Stacked 70 mm long, these sheets form the stator core of an eight-pole, three-phase motor that runs at up to 300 Hz. The rotor is 77 mm across and needs 0.5 mm of air all round; an aluminium housing with a 125 mm bore is shrunk over the outside with 0.2 mm interference. There are 24 slots, each for 42 wires of 1.12 mm with a 0.25 mm liner and a closing wedge, and two brake leads of 1.6 mm must pass along the outside of the core. The gap field under a magnet is 0.78 T and each pole carries 1.35 mWb; 420,000 sheets are needed a year.

At 420,000 a year a progressive die pays, and 0.5 mm M400-50A sheet keeps eddy losses in check at 300 Hz. The bore is 78 mm and the outside 125.2 mm, as gap and shrink fit demand.

Teeth are parallel and 5.2 mm wide. Each collects the flux of a 10.2 mm slot pitch, so it runs at 0.78 × 10.2 / 5.2 = 1.5 T. Behind the slots 8.1 mm of yoke carries half a pole's flux at about 1.2 T.

The slot floor lies at 54.5 mm radius. Copper fills about half of the lined space, which round wire can reach. The 2.4 mm mouth lets single wires in, and sloping shoulders behind it hold the wedge.

A notch 5 mm wide and 3 mm deep takes the brake leads. It lies behind a tooth, where the yoke is not already cut by a slot.

The part in build123d (millimetres):

```python
"""Stator sheet."""

from math import cos, pi, radians, sin
from build123d import *

STATOR_FIT = 0.2  # the housing goes on at 180 C; it outgrows the steel by 0.0014 a kelvin, and still grips with 0.06 at 120 C
STATOR_D = 125
STATOR_BORE_D = 78
SHEET_T = 0.5
SLOTS = 24
TOOTH_W = 5.2
SLOT_MOUTH_W = 2.4
TIP_R = 40
SHOULDER_R = 41
SLOT_R = 54.5
SLOT_CORNER = 1.5
NOTCH_ANGLE = 82.5
NOTCH_W = 5
NOTCH_R = 59.6


def polar(radius, angle):
    return radius * cos(radians(angle)), radius * sin(radians(angle))


def turned(points, angle):
    """The corners, turned about the origin."""
    c, s = polar(1, angle)
    return [(x * c - y * s, x * s + y * c, *rest) for x, y, *rest in points]


def outline(points, plane=Plane.XY):
    """A sketch through corners (x, y), or (x, y, radius) where they are rounded."""
    with BuildSketch(plane) as sketch:
        with BuildLine():
            Polyline(*[p[:2] for p in points], close=True)
        make_face()
        for radius in sorted({p[2] for p in points if len(p) > 2}):
            corners = [Vector(p[:2]) for p in points if p[2:] == (radius,)]
            fillet([v for v in sketch.vertices() if any((Vector(v) - c).length < 1e-6 for c in corners)], radius)
    return sketch.sketch


def both_sides(side):
    return [(x, -y, *rest) for x, y, *rest in side] + side[::-1]


def slot_half(radius, inset=0):
    """Half the width of a slot between parallel teeth."""
    return (radius * sin(pi / SLOTS) - TOOTH_W / 2 - inset) / cos(pi / SLOTS)


SLOT = both_sides([(STATOR_BORE_D / 2 - 1, SLOT_MOUTH_W / 2), (TIP_R, SLOT_MOUTH_W / 2), (SHOULDER_R, slot_half(SHOULDER_R)),
                   (SLOT_R, slot_half(SLOT_R), SLOT_CORNER)])
NOTCH = turned(both_sides([(NOTCH_R, NOTCH_W / 2, 1), (STATOR_D / 2 + 1.5, NOTCH_W / 2)]), NOTCH_ANGLE)

with BuildPart() as sheet:
    with BuildSketch():
        Circle((STATOR_D + STATOR_FIT) / 2)
        Circle(STATOR_BORE_D / 2, mode=Mode.SUBTRACT)
        with PolarLocations(0, SLOTS):
            add(outline(SLOT), mode=Mode.SUBTRACT)
        add(outline(NOTCH), mode=Mode.SUBTRACT)  # way for the brake's leads
    extrude(amount=SHEET_T)

result = sheet.part
```
